The sheet floor of a parcel robot's cargo space would sag between two cross bars. This part bridges them under the floor's middle.

- Cross bars: square aluminium tube, 25 × 25, with facing sides 555 mm apart. The floor lies on their top faces.
- This part's top is flush with theirs, and nothing may hang below their undersides: cables and electronics lie there.
- At mid length an M5 screw, 16 long, comes down through 2.8 mm of sheet. It holds the floor and the foot of a partition, and needs a thread that can be used from above only.
- Load: 1,000 N, the whole payload, at mid length in the worst case.
- Dry, but shaken by the road.
- 300 a year.

The cross bars give 25 mm of height, so I use the same kind of tube: 25 × 25 with a 2 mm wall, in 6063 aluminium, sawn square to 555 and welded between the bars.

The worst load sits at mid length, which is also where the screw goes. With 1,000 N there the moment is 1,000 × 555 / 4 = 139 N m. The fastener's hole takes 7 to 9 mm out of the top wall, which leaves a section modulus of about 970 mm³, so the stress is 143 MPa. That is below the alloy's yield of about 170, and it ignores the help of the welded ends. The sag is about 3 mm. With a 1.5 mm wall the stress would pass the yield.

Nobody can reach inside the tube with a nut. So the top wall has a 7 mm hole, countersunk to 9, for a blind rivet nut whose head lies flush under the floor.

The part in OpenSCAD (millimetres):

```openscad
// Middle stringer.

$fn = 96;

RIVET_NUT_D = 7;
RIVET_NUT_HEAD = 9;
TUBE_WALL = 2;
TUBE_R = 3;
TUBE = 25;
CROSS_Y = 290;
half = CROSS_Y - TUBE / 2;
eps = 0.01;

// Countersunk hole through one wall of a tube, going up from the origin.
module rivet_nut_hole() {
    sink = (RIVET_NUT_HEAD - RIVET_NUT_D) / 2;
    translate([0, 0, -eps]) {
        cylinder(d = RIVET_NUT_D, h = 2 * TUBE_WALL + eps);
        cylinder(r1 = RIVET_NUT_HEAD / 2 + eps, r2 = RIVET_NUT_D / 2, h = sink + eps);
    }
}

module rounded_rectangle(w, h, r) {
    offset(r = r) square([w - 2 * r, h - 2 * r], center = true);
}

module tube_section(w, h, wall = TUBE_WALL) {
    difference() {
        rounded_rectangle(w, h, TUBE_R);
        rounded_rectangle(w - 2 * wall, h - 2 * wall, TUBE_R - wall);
    }
}

difference() {
    rotate([90, 0, 0])
        linear_extrude(height = 2 * half, center = true)
            tube_section(TUBE, TUBE);
    translate([0, 0, TUBE / 2])
        rotate([180, 0, 0])
            rivet_nut_hole();
}
```
